- Crosspiece at the tool end of a press ram: passes the force on to a load cell's adapter and ties two guide rods to the ram.
- Datum: ram axis; the rods' shoulders at z = 0, z toward the tool.
- Ram: 50 mm outside, ends at z 3, with six M5 threads 11 mm deep on a 40 mm circle at 30°, 90° and so on, and a 4 mm dowel at (20, 0).
- Rods at (0, ±82.5): 20 mm, with spigots 11.96 mm across and 3 mm high, threaded M8.
- Adapter, flat on the front, 119 mm long: M8 screws at (±15.5, ±49.5), reaching 12.5 mm in; 6 mm dowels at (0, ±50).
- When retracted too far, the rear face lands on a nose 80 mm across.
- 30 kN push, or pull against that nose; 24 N m between ram and rods.
- Oil mist. 200 a year.

The heavy force passes straight through the middle; the arms only carry about 145 N at each rod. So the outline is a lozenge: 40 mm radius round the ram, 15 mm round each rod, and straight tangents between. That gives 195 x 80 mm.

The thickness of 15 mm comes from the screws. Above the ram's 3 mm seat, 6.5 mm of steel stays under the M5 heads, which pull 5 kN each in a jam. The heads are sunk 5.5 mm because the adapter lies flat over them. At the rods, 3 mm remains between the spigot's hole and the M8 head, enough for the small load there.

The adapter's M8 threads go right through, and its 6 mm dowels sit in blind reamed holes.

C45 plate is milled, with the ram's seat and both rod seats cut in one set-up. If they were out of line, the rods would bind in their bushings. Chrome plating protects it in the open.

The model, in OpenSCAD:

```openscad
// Yoke.

$fn = 96;

EPS = 0.01;

// Ways into the part, as rotations of a tool that points up
UP = [0, 0, 0];
DOWN = [180, 0, 0];

// Places on a bolt circle.
function bolt_circle(d, angles) = [for (a = angles) d / 2 * [cos(a), sin(a)]];

// The corners of a rectangle.
function four(x, y) = [[x, y], [-x, y], [-x, -y], [x, -y]];

function level(spots, z) = [for (p = spots) [p[0], p[1], z]];

// [screw size, value]
CLEARANCE = [[3, 3.4], [4, 4.5], [5, 5.5], [6, 6.6], [8, 9.0]];
COUNTERBORE = [[4, 7.5], [5, 9.5], [6, 11.0], [8, 14.0]];
HEAD_ROOM = [[4, 4.5], [5, 5.5], [6, 6.5], [8, 8.5]];  // counterbore depth
DRILL_POINT = 140;
DOWEL_ROOM = 1.5;  // drilled hole under a reamed one
LEAD = 0.5;  // lead-in chamfer of bores, spigots and dowel holes
TIGHT = 0.02;  // off the reamed hole that holds a dowel
DOWEL_DEPTH = 7;
RAM_D = 50;
RAM_CIRCLE = 40;
YOKE_PILOT = 3;
RAM_SCREWS = bolt_circle(RAM_CIRCLE, [30:60:330]);
RAM_DOWEL = bolt_circle(RAM_CIRCLE, [0]);
ROD_Y = 82.5;
RODS = [[0, -ROD_Y], [0, ROD_Y]];
SPIGOT_D = 12;
SPIGOT_H = 3;
YOKE_R = 40;
YOKE_END_R = 15;
YOKE_T = 15;
ADAPTER_SCREWS = four(15.5, 49.5);
ADAPTER_DOWELS = [[0, -50], [0, 50]];

LOZENGE = [[0, -ROD_Y, YOKE_END_R], [0, 0, YOKE_R], [0, ROD_Y, YOKE_END_R]];  // x, y, radius
SPIGOT_ROOM = SPIGOT_H + 0.5;
THROUGH = YOKE_T + EPS;

// Round holes at spots, along way; steps are [diameter, depth] from the mouth inward.
module sink(spots, way, steps) {
    last = steps[len(steps) - 1];
    outline = [
        [0, -EPS],
        [steps[0][0] / 2, -EPS],
        for (s = steps) [s[0] / 2, s[1]],
        if (last[0] > 0) [0, last[1]]
    ];
    for (spot = spots)
        translate(spot)
            rotate(way)
                rotate_extrude()
                    polygon(outline);
}

function point(d) = d / 2 / tan(DRILL_POINT / 2);

module drilled(spots, way, d, depth) {
    sink(spots, way, [[d, 0], [d, depth]]);
}

module bored(spots, way, d, depth, lead = LEAD) {
    sink(spots, way, [[d + 2 * lead, 0], [d, lead], [d, depth]]);
}

// A blind dowel hole.
module reamed(spots, way, d, depth, lead = LEAD) {
    core = round((d - 0.2) * 10) / 10;
    deep = depth + DOWEL_ROOM;
    sink(spots, way, [
        [d + 2 * lead, 0], [d, lead], [d, depth],
        [core, depth], [core, deep], [0, deep + point(core)]
    ]);
}

module counterbored(spots, way, size, through) {
    room = lookup(size, HEAD_ROOM);
    head = lookup(size, COUNTERBORE);
    shank = lookup(size, CLEARANCE);
    sink(spots, way, [[head, 0], [head, room], [shank, room], [shank, through]]);
}

// The lozenge plate, chamfered round its top edge.
module plate() {
    hull()
        for (c = LOZENGE)
            translate([c[0], c[1], 0]) {
                cylinder(r = c[2], h = YOKE_T - LEAD, $fn = 240);
                cylinder(r = c[2] - LEAD, h = YOKE_T, $fn = 240);
            }
}

difference() {
    plate();
    bored([[0, 0, 0]], UP, RAM_D, YOKE_PILOT, $fn = 180);
    bored(level(RODS, 0), UP, SPIGOT_D, SPIGOT_ROOM);
    counterbored(level(RODS, YOKE_T), DOWN, 8, THROUGH);
    counterbored(level(RAM_SCREWS, YOKE_T), DOWN, 5, THROUGH);
    drilled(level(ADAPTER_SCREWS, YOKE_T), DOWN, 8, THROUGH);  // M8
    bored(level(RAM_DOWEL, YOKE_PILOT), UP, 4, THROUGH - YOKE_PILOT);
    reamed(level(ADAPTER_DOWELS, YOKE_T), DOWN, 6 - TIGHT, DOWEL_DEPTH);
}
```
